Two round eyes light up in the nose of a small camera drone, and this piece is the glowing rim of each, 200,000 a year. Measured forward from the rear face of the nose skin, it sits in a 6.46 mm hole through 1.3 mm of skin and may reach to 2.6 mm, where the nose's brow closes the upper part of the hole; it holds a smoked disc, 4.38 mm across and 1.8 mm thick, with the disc's back at 0.6 mm, and keeps a lamp board 6.4 mm wide at 1.8 mm behind the skin's rear face. The ring is glued to the nose, and the disc and the board to the ring. The board's single white LED faces forward into it at 10 mA; there is no load beyond a finger's push or pull, and the drone flies in dry weather.

One LED has to light a whole rim, so the ring is moulded in opal polycarbonate, which scatters the light round it.

- The body is 6.4 mm across, 0.06 mm less than its hole, and ends 2.6 mm ahead of the skin's rear face, where it touches the back of the brow. A ring moulded slightly long stops there, and the glue fills the gap that this leaves under the flange.
- A 7.2 mm flange behind the skin overlaps the hole by 0.37 mm all round, so the ring cannot be pulled out forward. Against a push from in front only the glue holds it.
- The front bore is 4.5 mm and takes the smoked disc. A ledge at 0.6 mm, open to 3.7 mm, seats the disc and lets light through. The disc's face then lies 0.2 mm inside the rim, which protects it.
- The skirt behind is 1.8 mm long and bored 5 mm. It sets the lamp board's distance and surrounds the LED.

All the steps open toward one end or the other, so a simple mould parted at the flange forms it without slides.

The model, in build123d:

```python
"""Eye ring."""

from build123d import *

NOSE_BACK = -87.2
EYE_D = 6.4
EYE_LENS = 4.5
EYE_FRONT = -89.8
LAMP_RIM = (7.2, 5)  # seat of a lamp board: outside, inside
EYE_L = NOSE_BACK - EYE_FRONT  # from its flange to its face
EYE_RIM = 1.8

outer, inner = LAMP_RIM
with BuildPart() as ring:
    with BuildSketch(Plane.XZ):
        Polygon((EYE_LENS / 2 - 0.4, 0.6), (EYE_LENS / 2 - 0.4, -0.3), (inner / 2, -0.3), (inner / 2, -EYE_RIM), (outer / 2, -EYE_RIM), (outer / 2, 0), (EYE_D / 2, 0), (EYE_D / 2, EYE_L - 0.25),
                (EYE_D / 2 - 0.25, EYE_L), (EYE_LENS / 2, EYE_L), (EYE_LENS / 2, 0.6), align=None)
    revolve(axis=Axis.Z)

result = ring.part
```
